Please cover the left knee hinge of a leg exoskeleton on the side toward the other knee. The cap turns with the thigh bar. Datum: the knee axis, x toward the leg from the bar's middle; angles run from the bar toward the rear.

- The hinge is a stack of 32 mm radius with its outer face at x -6.25. The thigh bar leaves it, 22 mm wide and 6 thick.
- An end disc, 22 mm across, stands out to x -10.5. Its screw must be reachable from outside, and a 14 mm sticker closes that hole.
- A finger slider, 17 mm wide, lies at 65 degrees. It reaches from 24.5 to 34 mm from the axis, out to x -12, and moves 9.3 mm inward and 0.3 mm outward; the cap stops it at both ends. Its two ears, 24 mm across and 2.5 thick, ride on the stack, 18 to 29 mm from the axis. A block, 18 mm wide, moves with it, flush with the stack's outer face.
- M3 screws come from the leg side at 24 mm, -45 degrees and at 19.4 mm, 138 degrees.
- The tips of three more M3 screws stand 1 mm out of the stack's outer face, 23 mm from the axis at 8, 112 and 215 degrees.

Keep within x -14: the other knee passes close by. 200 a year.

The other knee passes close, so the cap is as flat as the disc allows: its face lies at x -12.5, with 1.5 mm of wall and 0.5 mm of air over the disc. It is 68 mm across, with a rim 1.5 mm thick round the stack and a 2.5 mm edge radius.

PA12, sintered, makes the stepped pockets behind the face without a mould. They hold the slider's ears, which the cap keeps from lifting off.

The slider runs in an 18 mm slot that starts 15.2 mm from the axis, enough for its whole stroke. It lies 0.5 mm below the face, where a passing knee can't brush it. A round hollow at the slot's inner end lets a fingertip get behind it.

The centre hole is 11.6 mm wide, with a 0.5 mm recess for the sticker. Two blind insert holes take the screws from behind, so none shows.

The model, in OpenSCAD:

```openscad
// Left knee cap. It is drawn as the right one, with x toward the leg, and mirrored at the end: in the result x runs away from the leg, and the outer face lies at x 12.5.

$fn = 96;
eps = 0.01;

INSERT_D = 4;
ROOM = 0.3;  // from a cover to what is fixed inside it
SLIDING = 0.5;  // and to what moves
BAR_W = 22;
BAR_T = 6;
HUB_R = 34;
HUB_HALF = 12.5;
HEAD_R = 32;
FACE_STOCK = 0.25;
HEAD_T = BAR_T - 2 * FACE_STOCK;
CHEEK_T = 3.5;
CHEEK_X = -HEAD_T / 2 - CHEEK_T;
KNEE_DISC = [22, 3.1];
CONTROL_ANGLE = 65;
MODE_PITCH = 4.5;  // the slider's radii, from the knee's axis, are those at its outer detent
MODE_OVERRUN = 0.3;  // of the control past its first and last detent
MODE_STROKE = 2 * MODE_PITCH + MODE_OVERRUN;
BLOCK_W = 18;
CONTROL_R = [24.5, HUB_R];
CONTROL_EARS = 24;
EARS_R = [18, 29];
EARS_T = 2.5;
KNEE_STOP_R = 24;
HUB_SCREW_R = 23;
CHEEK_SCREW_ANGLES = [8, 112, 215];
CAP_SCREWS_AT = [[KNEE_STOP_R, -45], [19.4, 138]];  // radius, angle: they are driven from behind, before the head is hung on its axle
DOT_D = 14;
DOT_T = 0.5;

// (y, z) at an angle from straight up toward the rear.
function polar(r, angle) = [-r * sin(angle), r * cos(angle)];

CHEEK_SCREWS = [for (angle = CHEEK_SCREW_ANGLES) polar(HUB_SCREW_R, angle)];
CAP_SCREWS = [for (place = CAP_SCREWS_AT) polar(place[0], place[1])];

module oblong(u0, u1, v0, v1) {
    translate([u0, v0]) square([u1 - u0, v1 - v0]);
}

module discs(d, centres = [[0, 0]]) {
    for (centre = centres) translate(centre) circle(d = d);
}

// Extrudes a side view (y, z) from x0 to x1.
module across(x0, x1) {
    translate([x0, 0, 0]) rotate([90, 0, 90]) linear_extrude(x1 - x0) children();
}

// The hub's full disc, with its outer edge rounded.
module hub(edge_r) {
    length = HUB_HALF + BAR_T / 2 - ROOM;
    translate([-HUB_HALF, 0, 0]) rotate([90, 0, 90]) rotate_extrude() hull() {
        square([HUB_R - edge_r, length]);
        translate([0, edge_r]) square([HUB_R, length - edge_r]);
        translate([HUB_R - edge_r, edge_r]) circle(edge_r);
    }
}

module right_knee_cap() {
    inmost = CONTROL_R[0] - MODE_STROKE;
    notch_r = 8;
    notch_depth = 3;
    notch_at = polar(inmost + 2, CONTROL_ANGLE);

    difference() {
        hub(2.5);
        across(CHEEK_X, BAR_T) discs(2 * HEAD_R + 1);
        across(-BAR_T / 2 - ROOM, BAR_T) oblong(-BAR_W / 2 - 3, BAR_W / 2 + 3, 0, 40);
        across(1.5 - HUB_HALF, 0) discs(KNEE_DISC[0] + 1.4);
        across(-HUB_HALF - eps, 0) discs(DOT_D - 2.4);  // the axle screw is checked here
        across(-HUB_HALF - eps, DOT_T - HUB_HALF) discs(DOT_D + 0.6);
        across(-HUB_HALF - eps, BAR_T)
            rotate(CONTROL_ANGLE) oblong(-BLOCK_W / 2, BLOCK_W / 2, inmost, 40);
        across(CHEEK_X - 1, CHEEK_X + eps)
            rotate(CONTROL_ANGLE) oblong(-BLOCK_W / 2 - 1, BLOCK_W / 2 + 1, 0, HEAD_R - 1);  // clear of the block over its whole way
        for (end = [0, 1])
            across(CHEEK_X - EARS_T - ROOM, CHEEK_X + eps)
                rotate(CONTROL_ANGLE) mirror([end, 0])
                    oblong(BLOCK_W / 2 - 1, CONTROL_EARS / 2 + SLIDING, EARS_R[0] - MODE_STROKE - 2, EARS_R[1] + MODE_OVERRUN);
        translate([notch_depth - notch_r - HUB_HALF, notch_at[0], notch_at[1]])
            sphere(notch_r);  // a fingertip gets behind the control here
        across(CHEEK_X - 2, 0) discs(INSERT_D, CHEEK_SCREWS);  // room for the screws' tips
        across(1.1 - HUB_HALF, 0) discs(INSERT_D, CAP_SCREWS);
    }
}

mirror([1, 0, 0]) right_knee_cap();
```
